- Seals the battery hatch under a robotic mower, and keeps the 0.38 kg battery from rattling.
- Datum: the hatch's middle, on the floor of its recess.
- Recess: 163.6 x 111.6 mm with 9.8 mm corners. With the hatch screwed home, the housing's underside lies 1.9 mm above its floor.
- Opening in the housing: 131 x 83 mm, centred.
- Battery: about 129 x 71 mm, its underside 2.3 mm above the recess floor.
- Six screw bosses, 7.4 mm across, rise through the recess at (±75, ±30) and (0, ±51).
- Hose jets from below, wet grass, vibration from mowing.
- Opened only to change the battery.
- 20,000 a year.

Two gaps have to be filled: 1.9 mm at the seal and 2.3 mm under the battery. One flat sheet of closed-cell foam, 3 mm thick, does both. It is squeezed 37% round the opening and 23% under the cells, so no separate pad is needed and the middle is left in.

The outline is 162.8 x 110.8 mm, which drops into the recess with 0.4 mm all round and needs no glue to find its place.

At each screw an 8 mm wide notch runs in from the edge and rounds the boss. A notch leaves no thin strip of foam outside the boss to tear, and its slug falls out with the edge waste. Between notch and opening 5.5 mm of foam remain, so the sealing line passes inside every screw, and water that creeps along a thread stays outside.

A steel-rule die cuts it in one stroke.

CAD program (build123d, mm):

```python
"""Hatch gasket. Seals the hatch and pads the battery"""

from build123d import *

HATCH_SIZE = (168, 116)
HATCH_R = 12
HATCH_SCREW_X = 75
HATCH_SCREW_Y = (30, 51)
GASKET_T, GASKET_INSET, GASKET_NOTCH = 3, 2.6, 8


def both(*points):
    """The points of one side, and their mirror images."""
    return [(side * x, *rest) for x, *rest in points for side in (1, -1)]


def pad(size, radius, grow=0.0):
    """A rectangle with round corners."""
    with BuildSketch() as plan:
        RectangleRounded(size[0] + 2 * grow, size[1] + 2 * grow, radius + grow)
    return plan.sketch


def hatch_holes():
    """About the hatch's middle: two on each short side, and one on each long side."""
    near, far = HATCH_SCREW_Y
    return [*both((HATCH_SCREW_X, -near), (HATCH_SCREW_X, near)), (0, -far), (0, far)]


with BuildPart() as gasket:
    with BuildSketch():
        add(pad(HATCH_SIZE, HATCH_R, -GASKET_INSET))
        for x, y in hatch_holes():
            outward = Vector(x, 0) if x else Vector(0, y)
            with Locations(Vector(x, y) + outward.normalized() * GASKET_NOTCH):
                SlotOverall(3 * GASKET_NOTCH, GASKET_NOTCH, rotation=0 if x else 90, mode=Mode.SUBTRACT)
    extrude(amount=GASKET_T)

result = gasket.part
```
